- 8,000 a year, for the four frame corners of a desktop plotter kit.
- Job: ties the end of an upright 20 × 40 rail to the 20 × 20 cross rail that it lies on.
- Datum: centre of the upright rail's end; x inboard, y up.
- The rail's end has two M5 threads at (0, ±10), 15 deep.
- The cross rail's outer face is flush with that end. Its slot runs along y = −30 and takes M5 nuts anywhere; the rail stops at x = −15.
- The desk is at y = −48.
- The customer squares the frame before tightening, so the joint must allow a few tenths of movement.
- Load: when the machine is lifted by its upper rails, under 10 N hangs from the four plates together. M5 screws pull 500 N each.
- Indoors, dry; the joint is in plain view.

The upper rail rests on the lower one, so this plate only keeps them together and square. With so little load, clear acrylic 8 thick is enough, and a flat outline can be laser-cut without tooling.

Two screws enter the rail's end at (0, ±10). Two more reach the cross rail's slot at (0, −30) and (20, −30); the 20 between them stops the plate from turning. All four holes are 5.8, which gives an M5 screw 0.4 of movement each way for squaring. Under a 10 mm washer, 500 N on the remaining 52 mm² is 10 MPa.

The outline runs from x = −15, flush with the cross rail's end, to 34 inboard. It stops at y = −38, 10 above the desk. The inner edge slopes in towards the top, where there are no inboard screws, and has a small half-round notch. Corners are rounded to 4.

The model, in CadQuery:

```python
"""Corner plate."""

import cadquery as cq

GRID = 20
CORES = [(0, GRID / 2), (0, -GRID / 2)]
FOOT_H = 8
CROSS_Z = FOOT_H + GRID / 2
RAIL_Z = FOOT_H + 2 * GRID
PLATE_T = 8  # cast acrylic, bought to within 0.6 of its thickness: all screw lengths allow for that
M5_CLEAR = 5.8
CORNER_OUTLINE = [(-15, -38), (34, -38), (34, -19), (12, 29), (-15, 29)]
CORNER_R, CORNER_NOTCH, CORNER_NOTCH_D = 4, (21, 9), 4
CORNER_CROSS_HOLES = [(0, CROSS_Z - RAIL_Z), (GRID, CROSS_Z - RAIL_Z)]

plate = (
    cq.Workplane("XY")
    .polyline(CORNER_OUTLINE)
    .close()
    .extrude(PLATE_T)
    .edges("|Z")
    .fillet(CORNER_R)
    .faces(">Z")
    .workplane(origin=(0, 0, 0))
    .pushPoints([CORNER_NOTCH])
    .hole(CORNER_NOTCH_D)
    .pushPoints(CORES + CORNER_CROSS_HOLES)
    .hole(M5_CLEAR)
)

result = plate
```
